Each printer has two mains power supplies in housings stacked at a pitch of 150 mm, and this part is the half that holds the parts; 100 are made a year. Take the lower left front corner of the 140 x 150 mm housing as datum. The supply board, 134 x 120 mm, stands upright on four 12 mm snap-in pillars for 5 mm square windows, 126 x 112 mm apart and centred on the front. A snap-in mains inlet, 20 x 28 mm, sits in the right side, 45 mm back and 121 mm up. A separate cover closes back, top and bottom; it meets the chassis 86 mm back with M4 screws on 118 x 76 mm. Two rear uprights carry the chassis by M4 screws on 118 x 40 mm. Both patterns are centred. The board goes in before the chassis is hung. A fan in the cover draws air through. It must be earthed, and no test pin may reach live parts.

I make front, two sides and two rear lips from one strip of 1 mm DC01, laser-cut and bent four times. Top and bottom stay open, so the board slides in from above before the chassis is hung on its uprights. At 146 mm high it leaves room for the cover's top and bottom within the 150 mm pitch.

The lips are 22 mm wide and carry eight 5.4 mm holes for M4 clinch nuts, as 1 mm sheet is too thin to tap. They are only 94 mm long and stop 9 mm short of the board's screws, so a screwdriver reaches those from behind. The upper right one must be driven before the inlet is snapped in, as the inlet reaches 20 mm into the housing and then hides it.

Air enters through rows of 44 x 1 mm slots in both sides, too narrow for a test pin. The inlet's cut-out is 0.3 mm over size to allow for the powder coat. A 3.4 mm hole in the front takes the earth screw, and the sheet is masked bare round it.

The part in build123d (millimetres):

```python
"""Supply chassis."""

from build123d import *

Y = Vector(0, 1, 0)
Z = Vector(0, 0, 1)
DOWN = (Align.CENTER, Align.CENTER, Align.MAX)
SIDES = (-1, 1)
CLEAR = {2: 2.4, 3: 3.4, 4: 4.5, 5: 5.5, 6: 6.6, 8: 9.0, 10: 11.0}
PROFILE = 60
HALF = PROFILE / 2
BASE_H = 100
FOOT_H = 65
BASE_TOP = FOOT_H + BASE_H
MOUNT_SCREW = 8
MOUNT_PILOT = 2.4
CROSS_Z = 445
BEAM_Z = CROSS_Z + HALF
CASE_W, CASE_H, SHEET, BEND_R = 140, 150, 1, 1
CASE_D = 87
CASE_LIP = 22
LIP_L = 94
LIP_CUT = 2.5
CASE_GAP = 2
CHASSIS_D = CASE_D - SHEET
SNAP_PLAY = 0.3
WINDOW, WINDOWS = 5, [(CASE_W / 2 + s * 63, CASE_H / 2 + t * 56) for s in SIDES for t in SIDES]
EARTH = (6, CASE_H / 2)  # the sheet is masked, and stays bare for 10 across, round each earth screw
CASE_TIE = (74, 115)  # y and z of a cable tie on the controller's housing, not on this part
TOWER_BOLTS = 86
TOWER_BOLT_X = 65
INLET = (20, 28)
INLET_AT = (45, 121)
LIP_SCREW_X = 11
CASE_SCREWS, TAB_SCREWS = ([(CASE_W / 2 + s * (CASE_W / 2 - LIP_SCREW_X), CASE_H / 2 + t * z) for s in SIDES for t in SIDES] for z in (38, 20))  # cover, uprights
CLINCH_HOLE = 5.4
VENT, VENT_Y, VENTS_Z = (44, 1), 42, {1: range(16, 97, 4), -1: range(60, 137, 4)}  # too narrow for a key or a test pin
LOOM_D = 34
LOOM_SIDE = (48, 36)


def at(origin, z_dir=Z, x_dir=None):
    return Location(Plane(origin, x_dir=x_dir, z_dir=z_dir))


def drilled(places, d, depth):
    with Locations(*places):
        Cylinder(d / 2, depth, align=DOWN, mode=Mode.SUBTRACT)


def block(x0, x1, y0, y1, z0, z1, mode=Mode.ADD):
    with Locations((x0, y0, z0)):
        Box(x1 - x0, y1 - y0, z1 - z0, align=Align.MIN, mode=mode)


SHIM_HOLES = [(s * TOWER_BOLTS / 2, 0) for s in SIDES]
TOWER_HOLES = [(TOWER_BOLT_X + x, BEAM_Z - BASE_TOP - 2 * CASE_H) for x, _ in SHIM_HOLES]


def cut_out(size):
    return [side + SNAP_PLAY for side in size]


loom = False

depth = CHASSIS_D
with BuildPart() as part:
    with BuildSketch(Plane.XY.offset(CASE_GAP)):
        with Locations((CASE_W / 2, depth / 2)):
            RectangleRounded(CASE_W, depth, BEND_R + SHEET)
            RectangleRounded(CASE_W - 2 * SHEET, depth - 2 * SHEET, BEND_R, mode=Mode.SUBTRACT)
        with Locations((CASE_W / 2, depth)):
            Rectangle(CASE_W - 2 * CASE_LIP, depth, mode=Mode.SUBTRACT)
    extrude(amount=CASE_H - 2 * CASE_GAP)
    for z in (0, (CASE_H + LIP_L) / 2):  # the lips stop short of the board's screws
        block(0, CASE_W, depth - LIP_CUT, depth, z, z + (CASE_H - LIP_L) / 2, Mode.SUBTRACT)
    with BuildSketch(Plane.XZ):
        with Locations(*WINDOWS):
            Rectangle(WINDOW, WINDOW)
        with Locations(EARTH):
            Circle(CLEAR[3] / 2)
        if loom:
            with Locations(*TOWER_HOLES):
                Circle(CLEAR[8] / 2)
    extrude(amount=-SHEET, mode=Mode.SUBTRACT)
    for side, x in ((-1, 0), (1, CASE_W - SHEET)):
        with BuildSketch(Plane.YZ.offset(x)):
            with Locations(*[(VENT_Y, z) for z in VENTS_Z[side]]):
                SlotOverall(*VENT)
            if side > 0:
                with Locations(INLET_AT):
                    Rectangle(*cut_out(INLET))
            elif loom:
                for centre, d in (((CASE_TIE[0], CASE_TIE[1] - MOUNT_SCREW), MOUNT_PILOT), (LOOM_SIDE, LOOM_D)):
                    with Locations(centre):
                        Circle(d / 2)
        extrude(amount=SHEET, mode=Mode.SUBTRACT)
    drilled([at((x, depth, z), Y) for x, z in CASE_SCREWS + TAB_SCREWS], CLINCH_HOLE, SHEET)

result = part.part
```
